Small block that carries a thread rest on a vise's post. Datum: the post's axis, in mm.

- Post: upright, 9.525 across, hard anodised. The block swings on it by hand and stays at its angle.
- It rests on a collar 16 across, whose top is 4.75 below the wire's centre.
- Wire: 3 across, horizontal, 7.5 from the post's axis. It slides lengthwise and is locked by an M5 thumb screw with a 7.5 stud, square to wire and post.
- Swing drag comes from an M4 x 5 set screw with a nylon tip, which bears on the post opposite the thumb screw.
- Load: about 1 N on the wire, up to 190 from the post.
- Hands pass close by, so no sharp corners.
- 1,500 a year, used with wax and varnish.

The load is tiny, 0.2 N·m, so the holes set the size. Flat bar of 6061-T6, 12.7 × 9.5 mm, leaves 1.5 mm of wall each side of the 9.63 mm post bore. It puts the wire at mid-height, 4.75 mm above the collar.

The wire's 3.2 mm hole runs across the full 12.7 mm of width. About 1.1 mm of metal separates it from the post bore, except where the thumb screw's hole runs on through. The thumb screw enters from the end, 15 mm from the post's axis, and presses the wire against the hole's wall on both sides of the screw. Its stud needs 6 mm to reach the wire, so the knob stays 1.5 mm clear. On the other side, 10.5 mm is enough to hold the M4 set screw.

The bar is sawn, both ends are domed on the lathe to remove the corners, and all holes are drilled in one jig. Hard anodising follows, because the bore swings on the post.

The domes take off only the ends' corners. On their own they would leave the bar's four long edges square for about 13.5 mm each, where hands pass. So these edges are chamfered by 0.5 mm before the bar is sawn.

CAD program (CadQuery, mm):

```python
"""Cradle support."""

import math

import cadquery as cq

M4 = 4
M5 = 5
STEM_BORE = 9.63
SUPPORT_W, SUPPORT_H, SUPPORT_FRONT, SUPPORT_BACK, SUPPORT_DOME_D = 12.7, 9.5, 15, 10.5, 16.5
WIRE_HOLE = 3.2
WIRE_Y = 7.5
EDGE = 0.5  # chamfer on the bar's long edges, which the domes don't reach


def support_ends():
    """The domes that are turned on both ends of the support."""
    r = SUPPORT_DOME_D / 2
    d = r * math.sqrt(0.5)
    front, back = r - SUPPORT_FRONT, SUPPORT_BACK - r
    return (
        cq.Workplane("XY")
        .moveTo(0, -SUPPORT_FRONT)
        .threePointArc((d, front - d), (r, front))
        .lineTo(r, back)
        .threePointArc((d, back + d), (0, SUPPORT_BACK))
        .close()
        .revolve(360, (0, 0, 0), (0, 1, 0))
    )


support = (
    cq.Workplane("XY")
    .box(SUPPORT_W, 3 * SUPPORT_FRONT, SUPPORT_H)
    .edges("|Y")
    .chamfer(EDGE)
    .intersect(support_ends())
    .copyWorkplane(cq.Workplane("XY"))
    .circle(STEM_BORE / 2)
    .cutThruAll()
    .copyWorkplane(cq.Workplane("XZ", origin=(0, -SUPPORT_FRONT, 0)))
    .hole(M5, SUPPORT_FRONT)
    .copyWorkplane(cq.Workplane("ZX", origin=(0, SUPPORT_BACK, 0)))
    .hole(M4, SUPPORT_BACK)
    .copyWorkplane(cq.Workplane("YZ", origin=(0, -WIRE_Y, 0)))
    .circle(WIRE_HOLE / 2)
    .cutThruAll()
)

result = support
```
